This cross member closes the rear of a free-standing robot base and carries two of its four feet. The datum is the middle of its top face, flush with the deck. It rests on two foot plates, 120 mm down. On each plate, 382 mm either side of the middle, a welded M20 nut 18 mm high and 35 mm across corners must stand inside the member. An 8 mm deck, a 4 mm belly plate with its underside 37 mm down, and two 8 mm skirts, 904 mm over their outsides, are welded to its front face. A 5 mm plate is welded over each end, and the whole is 1,276 mm long over both. Pallet stops need 18 mm holes in the top on both sides: 545 mm out at 32 mm to front and rear, and 605 mm out at 32 mm to the front. At worst one foot carries the whole 6 kN. There is room for 1.5 m across and 200 mm fore and aft; 200 are needed a year.

The member has to bridge two feet, offer a flat front to weld to and hide two nuts, which a closed box does in one piece. I take S235 hollow section, 180 × 120 × 5 mm, sawn to 1,266 mm. That needs no tooling and only a drilling jig.

If one foot carried all 6 kN at 382 mm from the middle, the bending would be 2.3 kN m. Over a section modulus of 115 cm³ that is about 20 MPa, so welding and knocks set the wall, not strength.

Two Ø40 mm holes in the underside let the nuts in with about 2.5 mm to spare at their corners. The six Ø18 mm holes for the stops go through the top wall only, and their edges are broken by 0.3 mm because they lie open to the hand. The length leaves 28 mm from the outermost holes' centres to the sawn end.

CAD program (FreeCAD, mm):

```python
"""Crossbar, without its end plates. The origin is the middle of the section, 60 mm below the middle of the top face; x points to the rear and z up."""

import FreeCAD as App
import Part
from FreeCAD import Vector

EDGE_BREAK = 0.3  # on the edges of the stops' holes, which lie open to the hand
DECK_Z = 240
BASE_LOW = 120
BAR_W, BAR_L, BAR_WALL, BAR_R = 180, 1276, 5, 7.5  # BAR_L is taken over both end plates, each as thick as the wall
BAR_H = DECK_Z - BASE_LOW
BAR_HOLES, BAR_HOLE = ((-32, 545), (32, 545), (-32, 605)), 18  # for the pallet stop
FEET_Y = 382
NUT_HOLE = 40


def rounded_bar(width, height, radius):
    length = BAR_L - 2 * BAR_WALL
    box = Part.makeBox(width, length, height, Vector(-width / 2, -length / 2, -height / 2))
    return box.makeFillet(radius, [e for e in box.Edges if e.BoundBox.YLength > length / 2])


bar = rounded_bar(BAR_W, BAR_H, BAR_R).cut(
    rounded_bar(BAR_W - 2 * BAR_WALL, BAR_H - 2 * BAR_WALL, BAR_R - BAR_WALL)
)
for x, y in BAR_HOLES:
    for side in (-1, 1):
        bar = bar.cut(Part.makeCylinder(BAR_HOLE / 2, BAR_WALL, Vector(x, side * y, BAR_H / 2 - BAR_WALL)))
        bar = bar.cut(
            Part.makeCone(BAR_HOLE / 2, BAR_HOLE / 2 + EDGE_BREAK, EDGE_BREAK, Vector(x, side * y, BAR_H / 2 - EDGE_BREAK))
        )
for y in (FEET_Y, -FEET_Y):  # the feet's nuts stand here
    bar = bar.cut(Part.makeCylinder(NUT_HOLE / 2, BAR_WALL, Vector(0, y, -BAR_H / 2)))

result = bar.removeSplitter()
Part.show(result)
```
